A small drone has a 6 mm square carbon tube as its backbone. This part holds the battery below the tube and the electronics above it. x runs aft along the tube, and heights count from the tube's axis.

1. Tube free for mounting: x -125 to -11.
2. Battery: 58 x 29 x 24 mm, 52.5 g, at x -112 to -54, with its top 8.4 mm below the axis. A hook-and-loop strap at x -84 to -65 goes round it and this part.
3. On top: taped modules up to 22 mm wide, 30 g in all, between x -108 and -21.
4. On the left: a control board of 41 x 30 mm, upright, centred at x -42.5 and 4 mm above the axis, its back 14.5 mm from the middle.
5. Load: 3 g in flight.
6. It must come off the tube with hand tools, and be light.
7. Two a year.

The battery pulls down with 0.0525 × 9.81 × 3 = 1.5 N at most, so lightness matters more than strength. At two a year I sinter the tray in PA12, deck flat, with no tool.

The deck is 87 x 29 mm, as wide as the battery, so the strap runs straight down its sides. It is 1.8 mm thick over the tube, under the strap and at the board's wall. Elsewhere it thins to 1.2 mm, and twelve windows lighten it.

Three saddles straddle the tube. The outer two are drawn shut by an M2 screw 4.2 mm below the axis, just under the tube. All three reach down to 8.4 mm. The battery bears on the front and middle ones, and so stays off the screws.

The control board is taped to a wall 15 mm long and 1.6 mm thick on the left edge, which two gussets brace to the deck.

The part in FreeCAD (millimetres):

```python
"""Electronics tray. Here z counts from 49 below the tube's axis; y runs to the right."""

import FreeCAD as App
import Part
from FreeCAD import Vector

SIDES = (-1, 1)
M2_CLEAR = 2.2
TUBE = 6
BACKBONE_Z = 49
CLAMP_WALL = 1.8
CLAMP_HALF = TUBE / 2 + CLAMP_WALL
CLAMP_SCREW = 4.2  # from the tube's axis
CLAMP_LENGTH = 7
TRAY_X, TRAY_HALF, TRAY_CLAMPS_X, TRAY_REST_X = (-108, -21), 14.5, (-102, -30), -59
DECK_Z = BACKBONE_Z + CLAMP_HALF
TRAY_REACH = 8.4  # its clamps keep the battery off their screws
STRAP_X = (-84, -65)


def about(middle, size):
    return middle - size / 2, middle + size / 2


def block(x, y, z):
    """A box between two limits on each axis."""
    return Part.makeBox(
        abs(x[1] - x[0]), abs(y[1] - y[0]), abs(z[1] - z[0]), Vector(min(x), min(y), min(z))
    )


def cross_hole(d, x, z, length=40):
    return Part.makeCylinder(d / 2, length, Vector(x, -length / 2, z), Vector(0, 1, 0))


def saddle(x, reach, screw=True):
    """A U over the backbone, open below; a screw across its mouth draws it shut."""
    along, bottom = about(x, CLAMP_LENGTH), BACKBONE_Z - reach
    clamp = block(along, about(0, 2 * CLAMP_HALF), (bottom, DECK_Z))
    clamp = clamp.cut(block(along, about(0, TUBE), (bottom, BACKBONE_Z + TUBE / 2)))
    if screw:
        clamp = clamp.cut(cross_hole(M2_CLEAR, x, BACKBONE_Z - CLAMP_SCREW))
    return clamp


under, wall_x = DECK_Z - CLAMP_WALL, (-52, -37)
tray = block(TRAY_X, about(0, 2 * TRAY_HALF), (under, DECK_Z))
corners = [e for e in tray.Edges if e.BoundBox.ZLength > CLAMP_WALL / 2]
tray = tray.makeFillet(3, corners)

cuts = []
for way in SIDES:
    for x in (-91, -74, -44):
        cuts.append(block(about(x, 11), about(way * 8, 6), (under, DECK_Z)))
    for x in (*TRAY_CLAMPS_X, TRAY_REST_X):
        cuts.append(block(about(x, 7), about(way * 8.75, 5.5), (under, DECK_Z)))
    # the deck is thinner beside the backbone, except under the strap and at the board's wall
    for x in ((TRAY_X[0], STRAP_X[0]), (STRAP_X[1], wall_x[0]), (wall_x[1], TRAY_X[1])):
        cuts.append(block(x, (way * CLAMP_HALF, way * TRAY_HALF), (under, DECK_Z - 1.2)))
for tool in cuts:
    tray = tray.cut(tool)

# wall for the main board, with two gussets
adds = [block(wall_x, (-TRAY_HALF, -TRAY_HALF + 1.6), (39, under))]
for x in (wall_x[0], wall_x[1] - 1.6):
    gusset = Part.makePolygon([
        Vector(x, -TRAY_HALF, 39),
        Vector(x, -CLAMP_HALF, under),
        Vector(x, -TRAY_HALF, under),
        Vector(x, -TRAY_HALF, 39),
    ])
    adds.append(Part.Face(gusset).extrude(Vector(1.6, 0, 0)))
for x in TRAY_CLAMPS_X:
    adds.append(saddle(x, TRAY_REACH))
adds.append(saddle(TRAY_REST_X, TRAY_REACH, screw=False))

result = tray.multiFuse(adds).removeSplitter()
Part.show(result)
```
